- Joins three battery packs to six motor fuses inside a drone's hub, at 88.8 V.
- Datum: hub centre, 0° along an arm.
- Three pack cables arrive radially from outside at 30°, 150° and 270°. Lugs: 14 mm wide palm, M6, one screw each, hole centre at radius 60, end of the barrel at radius 90.
- Six fuses stand upright: 17 mm bodies, M6 studs 8 mm long, at radius 60, 12.5° and every 60° from there.
- It lies on an insulating carrier, with 3.5 mm tapping screws at radius 60, at 42°, 162° and 282°. Under the conductor the carrier is open from radius 55 to 66, but for a 14 mm boss at each of these screws.
- Room: the carrier's lip at radius 51.7 inside; the next conductor begins at radius 82, 12 mm lower.
- Current: 305 A in hover, 830 A at most for all six fuses, 138 A each. One pack may drop out.
- Damp air, vibration.
- 30 a year.

Every connection lies on one 60 mm radius, so the conductor is a flat ring. Current can reach a fuse from both sides, which helps when a pack drops out.

I laser cut it from 6 mm copper, 16 mm wide, and tin it against the damp. The 16 mm carries the 14 mm round end of a lug's palm, all round its screw. The rest of the lug reaches out over the next conductor, 12 mm above it. The outer edge at radius 68 stays 14 mm from the next conductor.

With three packs working, each sends at most about 170 A either way. With one pack gone, a little over two fuses' current, about 305 A, passes some sections. The narrowest is at an M6 hole: 10 × 6 = 60 mm², so 5.1 A/mm² at full power and much less in hover.

The 6 mm thickness also gives the M6 threads a full diameter of depth, so lugs and fuses screw straight into the ring without loose nuts underneath.

The model, in CadQuery:

```python
"""Upper bus, about the hub's axis, with its underside at z = 0."""

from math import asin, cos, degrees, radians, sin
import cadquery as cq

ARM_ANGLES = [60 * k for k in range(6)]
BUS_RADII, BUS_WIDTH, BUS_T = (60, 90, 120), 16, 6  # upper motors, lower motors, return
BUS_FIX_ANGLES = (42, 78, 42)
FUSE_Y = 13


def polar(r, angle):
    return r * cos(radians(angle)), r * sin(radians(angle))


def fuse_spots(ring):
    """Fuses on the upper motors' ring (0) or the lower motors' (1), one for each arm."""
    y = FUSE_Y * (1 - 2 * ring)
    return [polar(BUS_RADII[ring], a + degrees(asin(y / BUS_RADII[ring]))) for a in ARM_ANGLES]


def terminals(ring):
    """One screw for each lug on the upper motors' ring (0) or the lower motors' (1)."""
    return [polar(BUS_RADII[ring], a + 30) for a in ARM_ANGLES[ring::2]]


def bus_fix_spots(ring):
    return [polar(BUS_RADII[ring], BUS_FIX_ANGLES[ring] + a) for a in ARM_ANGLES[::2]]


ring = 0

result = (
    cq.Workplane("XY")
    .circle(BUS_RADII[ring] + BUS_WIDTH / 2)
    .circle(BUS_RADII[ring] - BUS_WIDTH / 2)
    .extrude(BUS_T)
    .faces(">Z")
    .workplane(origin=(0, 0, BUS_T))
    .pushPoints(terminals(ring) + fuse_spots(ring))
    .hole(6)
    .pushPoints(bus_fix_spots(ring))
    .hole(4)
)
```
